- Carries one motor of a small quadcopter. Distances run outward from the frame's centre along the arm.
- Clamped between flat plates: the upper supports it out to 42 mm, the lower to 40 mm. M3 screws cross it at 7.07 and 35.36 mm, 1,000 N each, and must also fix its direction.
- Board screw heads, 5.7 mm across, pass through at 14.14 and 21.57 mm.
- Three identical arms meet it at the centre, 90° apart. It must pull straight outward past them.
- Motor axis at 123.74 mm: 28 mm body, four M3 holes on a 16 mm circle at 45° to the arm, 8 mm opening for the shaft end.
- 15 N upward at the motor; knocks on the tip from gravel.
- Tip within 155 mm of the centre.
- Any corner, either way up. Low price; 4,800 a year.

Fitting any corner either way up calls for a flat, symmetric part cut right through, so the arm is routed from 6 mm phenolic laminate with the fibres lengthwise. Phenolic keeps the price down.

The root is 14 mm wide. At the outer screw the moment is 15 x 88.4 = 1,326 N mm on 10.97 mm of net width, or 20 MPa against about 100 MPa. Outward the moment falls, so the arm narrows to 9.4 mm at 81 mm.

Both root holes are reamed to 3.03 mm, so the screws act as dowels. The 5.9 mm ways between them pass the board screw heads. The root ends in a 90° mitre that leaves 0.1 mm to each neighbour.

The pad is 22 mm wide, and its two prongs reach about 17.5 mm past the axis, beyond the motor's 14 mm radius, to take end-on knocks before the motor. The weak side is stiffness: at 7 GPa the pad rises nearly 3 mm under full thrust.

The model, in OpenSCAD:

```openscad
// Arm. Cut right through and symmetric: any arm fits any corner, either way up.

$fn = 96;
eps = 0.01;
ARC_STEPS = 64;

MOTOR_SQUARE = 175;
ARM_ANGLES = [45, 135, 225, 315];
EAR_SQUARE = 50;
NUT_SQUARE = 10;  // the inner arm screws and their nuts, inside both board squares
ARM_T = 6;
LEAD_IN = 0.3;  // at the mouths that screws enter
SCREW_HOLE = 3.2;
ROOT_HOLE = 3.03;  // reamed, so that its two screws dowel each arm
MOTOR_CROSS = 16;  // M3 hole cross of 2207 and 2306 motors
MOTOR_OPENING = 8;  // clears the motor's shaft retainer
STACK_LARGE = 30.5;  // 30.5 x 30.5 M3 flight controller square
STACK_SMALL = 20;  // 20 x 20 M3 flight controller and video transmitter square
HEAD_WAY = 5.9;  // passes the head through clamp plate and arm
MOTOR_AT = MOTOR_SQUARE / sqrt(2);
OUTER_SCREW_AT = EAR_SQUARE / sqrt(2);
INNER_SCREW_AT = NUT_SQUARE / sqrt(2);
BOARD_SCREWS_AT = [STACK_SMALL / sqrt(2), STACK_LARGE / sqrt(2)];
ROOT_HALF = 7;
ROOT_END = 41;
ROOT_TIP = 2;  // the mitred root's point is cut off
ROOT_PLAY = 0.1;  // between neighbouring mitres
WAIST = [81, 4.7];
NECK = [100, 5.3];
PAD_HALF = 11;
SHOULDER_AT = 5.8;
SCALLOP_HALF = 9.2;
PRONG_REACH = 18;
PRONG_HALF = 7.1;
FORK_REACH = 14.5;
POINT_R = 0.4;

// The point at that radius on each arm.
function on_arms(radius) = [for (a = ARM_ANGLES) radius * [cos(a), sin(a)]];

ROOT_HOLES = [[INNER_SCREW_AT, 0], [OUTER_SCREW_AT, 0]];
ROOT_WAYS = [for (radius = BOARD_SCREWS_AT) [radius, 0]];
MOTOR_HOLES = [for (p = on_arms(MOTOR_CROSS / 2)) [MOTOR_AT, 0] + p];

// Centre of the circle through three points.
function centre_through(a, b, c) =
    let (u = b - a, v = c - a, uu = u * u, vv = v * v)
    a + [v.y * uu - u.y * vv, u.x * vv - v.x * uu] / (2 * cross(u, v));

// Centre of the arc from a to b that continues an arc around the given centre.
function centre_tangent(centre, a, b) =
    let (n = centre - a, w = b - a)
    a + n * ((w * w) / (2 * (n * w)));

// Points of the shorter arc from a to b, without a itself.
function arc(centre, a, b) =
    let (
        u = a - centre,
        v = b - centre,
        start = atan2(u.y, u.x),
        sweep = atan2(cross(u, v), u * v)
    )
    [for (i = [1:ARC_STEPS])
        let (t = start + sweep * i / ARC_STEPS)
        centre + norm(u) * [cos(t), sin(t)]];

mitre = ROOT_PLAY / sqrt(2);
inner_shoulder = [MOTOR_AT - SHOULDER_AT, PAD_HALF];
outer_shoulder = [MOTOR_AT + SHOULDER_AT, PAD_HALF];
prong = [MOTOR_AT + PRONG_REACH, PRONG_HALF];
other_prong = [prong.x, -PRONG_HALF];

root_corner = [ROOT_END, ROOT_HALF];
waist_centre = centre_through(root_corner, WAIST, NECK);
neck_centre = centre_tangent(waist_centre, NECK, inner_shoulder);
scallop_centre = centre_through(inner_shoulder, [MOTOR_AT, SCALLOP_HALF], outer_shoulder);
fork_centre = centre_through(prong, [MOTOR_AT + FORK_REACH, 0], other_prong);

// One side of the arm, from root to prong.
side = concat(
    [[ROOT_TIP, ROOT_TIP - mitre], [ROOT_HALF + mitre, ROOT_HALF], root_corner],
    arc(waist_centre, root_corner, NECK),
    arc(neck_centre, NECK, inner_shoulder),
    arc(scallop_centre, inner_shoulder, outer_shoulder),
    [prong]
);

module sharp_outline() {
    polygon(concat(
        side,
        arc(fork_centre, prong, other_prong),
        [for (i = [len(side) - 2:-1:0]) [side[i].x, -side[i].y]]
    ));
}

// Only the points of the motor pad are rounded; the root stays sharp.
module outline() {
    pad_from = NECK.x + 1;
    intersection() {
        sharp_outline();
        translate([0, -2 * PAD_HALF]) square([pad_from + eps, 4 * PAD_HALF]);
    }
    intersection() {
        offset(r = POINT_R) offset(delta = -POINT_R) sharp_outline();
        translate([pad_from, -2 * PAD_HALF]) square([MOTOR_AT, 4 * PAD_HALF]);
    }
}

// Through holes, with their lead-in on the lower face.
module screw_holes(points, d = SCREW_HOLE) {
    for (p = points) translate([p.x, p.y, -eps]) {
        cylinder(d = d, h = ARM_T + 2 * eps);
        cylinder(r1 = d / 2 + LEAD_IN + eps, r2 = d / 2, h = LEAD_IN + eps);
    }
}

module arm() {
    difference() {
        linear_extrude(ARM_T) difference() {
            outline();
            translate([MOTOR_AT, 0]) circle(d = MOTOR_OPENING);
        }
        screw_holes(MOTOR_HOLES);
        screw_holes(ROOT_HOLES, ROOT_HOLE);
        for (p = ROOT_WAYS)
            translate([p.x, p.y, -eps]) cylinder(d = HEAD_WAY, h = ARM_T + 2 * eps);
    }
}

arm();
```
